- Each arm of a sewer camera's fork ends in a small light. This part shields it, holds it in and takes the knocks that the arm's end gets from debris.
- Datum: the shim on the arm's end, on the camera's roll axis; z ahead, y toward the arm.
- Arm: the part of an 82 mm circle beyond y = 25. M2.5 threads at (±18.5, 29.5), reaching from 1.5 to 11 mm below the datum.
- Light: 22.8 x 5.3 mm, centred at y = 30.5, standing up to z = 5.5. Its flange, 30 x 7 mm, lies level with the shim and must not lift.
- Camera head: turns beside the arm, with its flank at y = 24.5.
- Load: knocks and rubbing on concrete, taken as 130 N.
- Wet and gritty.
- 300 a year.

Since this piece knocks against concrete, it is solid stainless 316, 7 mm thick, milled from bar. That puts its face 1.5 mm ahead of the light, so a flat obstacle strikes steel and not the lens.

The outline repeats the arm's end: a segment of an 82 mm circle, cut straight at y = 25. It leaves the turning head the same 0.5 mm as the arm does. The outer edge has a 3.2 mm bevel, which slides over joints where a square edge would catch.

A window of 23 x 5.5 mm lets the light through with 0.1 mm all round. The metal beside it covers the light's larger flange and traps it against the arm.

Two countersunk M2.5 screws hold the guard, with no heads to wear off. Their countersinks end 0.2 mm inside the bevel, so they keep a full rim.

CAD program (FreeCAD, mm):

```python
"""Tip guard."""

import FreeCAD as App
import Part
from FreeCAD import Vector

CAMERA_R = 41
FORK_GAP = 25
TIP_SCREWS = [(18.5, 29.5), (-18.5, 29.5)]
TIP_LIGHT_Y = 30.5
GUARD_T = 7
GUARD_BEVEL = 3.2
CLEARANCE = {1.6: 1.8, 2: 2.4, 2.5: 2.9, 3: 3.4, 4: 4.5, 5: 5.5, 6: 6.6, 8: 9}  # ISO 273, medium


def rounded(size, radius, at, height):
    """A block with round upright corners, centred on a point of the XY plane."""
    corner = Vector(at[0] - size[0] / 2, at[1] - size[1] / 2, 0)
    block = Part.makeBox(size[0], size[1], height, corner)
    return block.makeFillet(radius, [e for e in block.Edges if e.BoundBox.ZLength > height / 2])


def countersunk(places, thread, depth):
    """Clearance holes for ISO 10642 heads."""
    radius = CLEARANCE[thread] / 2
    lead_in = (2.24 * thread - CLEARANCE[thread]) / 2
    tools = []
    for p in places:
        hole = Part.makeCylinder(radius, depth, p - Vector(0, 0, depth))
        head = Part.makeCone(radius, radius + lead_in, lead_in, p - Vector(0, 0, lead_in))
        tools += [hole, head]
    return tools


rim = GUARD_T - GUARD_BEVEL
guard = Part.makeCylinder(CAMERA_R, rim)
guard = guard.fuse(Part.makeCone(CAMERA_R, CAMERA_R - GUARD_BEVEL, GUARD_BEVEL, Vector(0, 0, rim)))
guard = guard.removeSplitter()
guard = guard.common(Part.makeBox(4 * CAMERA_R, CAMERA_R, GUARD_T + 2, Vector(-2 * CAMERA_R, FORK_GAP, -1)))
guard = guard.cut(rounded((23, 5.5), 2, (0, TIP_LIGHT_Y), GUARD_T))
for tool in countersunk([Vector(x, y, GUARD_T) for x, y in TIP_SCREWS], 2.5, GUARD_T):
    guard = guard.cut(tool)

result = guard.removeSplitter()
Part.show(result)
```
